- The foot's upper frame in a powered artificial leg. It swings on the ankle and joins instep and heel.
- Datum: the floor under the ankle; x back, z up.
- Ankle: 10 mm pins at x 0, z 116, in flanged bushes. The part between them is 72 mm wide and hangs through the frame, with a lever and a motor can.
- Its spurs stop the swing against the frame's underside, near x −40 and 38.
- Instep: top face at z 93, M6 screws at x −81, y ±10.3, and 5 mm dowels at x −87 and −79.
- Heel posts: tops at z 93, M5 at x 46, y ±32.
- A 20 mm rubber buffer stands on top at x −49.
- A sensor board faces the pin at +y, 2.5 mm off the frame's side, on M2.5 screws 13.5 and 19.5 mm from the pin, forward and 15° down.
- A cover is screwed to both sides, M3 at x 14 and 22.5, z 107.5.
- Loads: 3.1 kN pull on the instep; 1130 N on the ball of the foot.
- 150 a year.

The ankle's lever and motor hang through the middle, so the frame is a flat fork: solid toward the toes, with two arms running back to the heel posts. The plate is 8 mm thick. At their rear ends the arms turn inward, which gives the rear spurs something to land on.

Each arm carries an upright ear, 6 mm thick, with 5 mm of metal round the bush's seat. The ears' inner faces stand 74.1 mm apart: the 72 mm part, two 1 mm flanges and 0.05 mm of play a side. Push-off bends the frame where the ears end, so they run out toward the toes by a radius of 15 mm.

The instep's pull goes through the dowels, not the screws: 3.1 kN on two 5 mm pins is 79 MPa in shear. Their holes are reamed to 4.98 mm for a press fit. Screw heads are sunk flush, and the buffer sits in a 1.5 mm recess.

Ears and plate are milled from one block of 7075-T6, so no joint lies in the load's path.

The model, in OpenSCAD:

```openscad
// Foot frame.

$fn = 180;
EPS = 0.01;

ANKLE_Z = 116;  // the ankle pins' height above the floor
LEAD_IN = 0.4;
BUSH_LEAD_IN = 1;  // clears the bend under the flange of an ISO 3547 bush
DOWEL_PRESS = 0.02;
CLEAR_5 = 5.5;
CLEAR_6 = 6.6;
SUNK_HEAD = 2.24;  // ISO 10642, in diameters
PIN_D = 10;
BUSH_WALL = 1;
END_PLAY = 0.05;
ENCODER_HOLES = [13.5, 19.5];
ENCODER_GAP = 2.5;
ANKLE_ENCODER_TURN = 195;
ENCODER_PAD_R = 3.2;
TOE_BUFFER_D = 20;
TOE_BUFFER_X = -49;
BUFFER_SUNK = 1.5;
CROSS_Y = 36;
FRAME_Z = 93;
FRAME_T = 8;
EAR_Y = CROSS_Y + BUSH_WALL + END_PLAY;
EAR_T = 6;
EAR_R = 11;
FRAME_RIMS = [
    [-86, -11, 7], [-73, -33.5, -14], [-22, -7, 40], [14, -7, 40],
    [46, -32, 7], [40, -30, 5], [27, -EAR_Y + 6, -6], [-24, -EAR_Y + 13, -13]
];  // the outer half; the other is its mirror
FRAME_TOP = FRAME_Z + FRAME_T;
EAR_TOE_X = -39;
EAR_TOE_R = 15;  // push-off bends the frame where the ears end, so they run out gently toward the toes
EAR_RIMS = [
    [EAR_TOE_X - 0.2, FRAME_TOP - 1, 0], [32, FRAME_TOP - 1, 0], [32, FRAME_TOP, 0],
    [31, FRAME_TOP + 3, -3], [22, 107, 5], [0, ANKLE_Z, EAR_R], [-19, 111, 5],
    [EAR_TOE_X, FRAME_TOP + EAR_TOE_R, -EAR_TOE_R], [EAR_TOE_X - 0.2, FRAME_TOP, 0]
];
POST_X = 46;
POST_Y = 32;
INSTEP_SCREW = [-81, 10.3];
COLLAR_SCREWS = [[14, 107.5], [22.5, 107.5]];
INSTEP_DOWEL_D = 5;
INSTEP_DOWEL_X = [-87, -79];  // they take the instep's pull into the frame

EAR_FACE = EAR_Y + EAR_T;
PAD = [for (r = ENCODER_HOLES) [0, ANKLE_Z] + polar(r, ANKLE_ENCODER_TURN)];

function polar(r, degrees) = r * [cos(degrees), sin(degrees)];

function mirrored(rims) =
    [for (i = [len(rims) - 1 : -1 : 0]) [rims[i][0], -rims[i][1], rims[i][2]]];

// The heading of the straight run from one circle to the next.
function heading(a, b) =
    atan2(b[1] - a[1], b[0] - a[0])
    + asin((a[2] - b[2]) / norm([b[0] - a[0], b[1] - a[1]]));

// The points where the belt lies on a circle, between two headings.
function wrap(rim, from, to) =
    let (
        r = rim[2],
        turn = (to - from + 900) % 360 - 180,
        n = r == 0 ? 0 : max(1, ceil(abs(turn) / 360 * $fn))
    )
    n == 0
        ? [[rim[0], rim[1]]]
        : [for (i = [0 : n])
            let (way = from + turn * i / n)
            [rim[0] + r * sin(way), rim[1] - r * cos(way)]];

// The outline of a belt laid anticlockwise round circles [x, y, radius]; a negative radius is a hollow.
module belt(rims) {
    n = len(rims);
    ways = [for (i = [0 : n - 1]) heading(rims[i], rims[(i + 1) % n])];
    polygon([
        for (i = [0 : n - 1])
            for (p = wrap(rims[i], ways[(i + n - 1) % n], ways[i])) p
    ]);
}

// A plate across the leg from y outward, its outline drawn in x and z.
module side(y, thickness) {
    translate([0, y + thickness, 0])
        rotate([90, 0, 0])
            linear_extrude(thickness) children();
}

module both_sides() {
    children();
    mirror([0, 1, 0]) children();
}

// Holes go down from the origin.
module hole(d, depth) {
    translate([0, 0, -depth]) cylinder(d = d, h = depth + EPS);
}

module funnel(d, depth) {
    translate([0, 0, -depth])
        cylinder(r1 = d / 2 - depth, r2 = d / 2 + EPS, h = depth + EPS);
}

// A bore with its lead-in.
module seat(d, depth, lead_in = LEAD_IN) {
    hole(d, depth);
    funnel(d + 2 * lead_in, lead_in);
}

module bush_seat(bore, depth) {
    seat(bore + 2 * BUSH_WALL, depth, BUSH_LEAD_IN);
}

// The way of an ISO 10642 screw.
module sunk(d, clear, depth) {
    hole(clear, depth);
    funnel(SUNK_HEAD * d, (SUNK_HEAD * d - clear) / 2);
}

difference() {
    union() {
        translate([0, 0, FRAME_Z])
            linear_extrude(FRAME_T) belt(concat(FRAME_RIMS, mirrored(FRAME_RIMS)));

        // the ears
        both_sides() side(EAR_Y, EAR_T) belt(EAR_RIMS);

        // the encoder's pad
        side(EAR_FACE - EPS, ENCODER_GAP + EPS)
            hull()
                for (p = PAD) translate(p) circle(ENCODER_PAD_R);
    }

    both_sides() {
        translate([0, EAR_Y, ANKLE_Z])
            rotate([90, 0, 0]) bush_seat(PIN_D, EAR_T + EPS);

        for (p = COLLAR_SCREWS)
            translate([p[0], EAR_FACE, p[1]])
                rotate([-90, 0, 0]) hole(3, EAR_T + EPS);

        translate([POST_X, POST_Y, FRAME_TOP]) sunk(5, CLEAR_5, FRAME_T + EPS);

        translate([INSTEP_SCREW[0], INSTEP_SCREW[1], FRAME_TOP])
            sunk(6, CLEAR_6, FRAME_T + EPS);
    }

    for (p = PAD)
        translate([p[0], EAR_FACE + ENCODER_GAP, p[1]])
            rotate([-90, 0, 0]) hole(2.5, EAR_T + ENCODER_GAP + EPS);

    translate([TOE_BUFFER_X, 0, FRAME_TOP]) hole(TOE_BUFFER_D + 0.1, BUFFER_SUNK);

    for (x = INSTEP_DOWEL_X)
        translate([x, 0, FRAME_TOP]) seat(INSTEP_DOWEL_D - DOWEL_PRESS, FRAME_T + EPS);
}
```
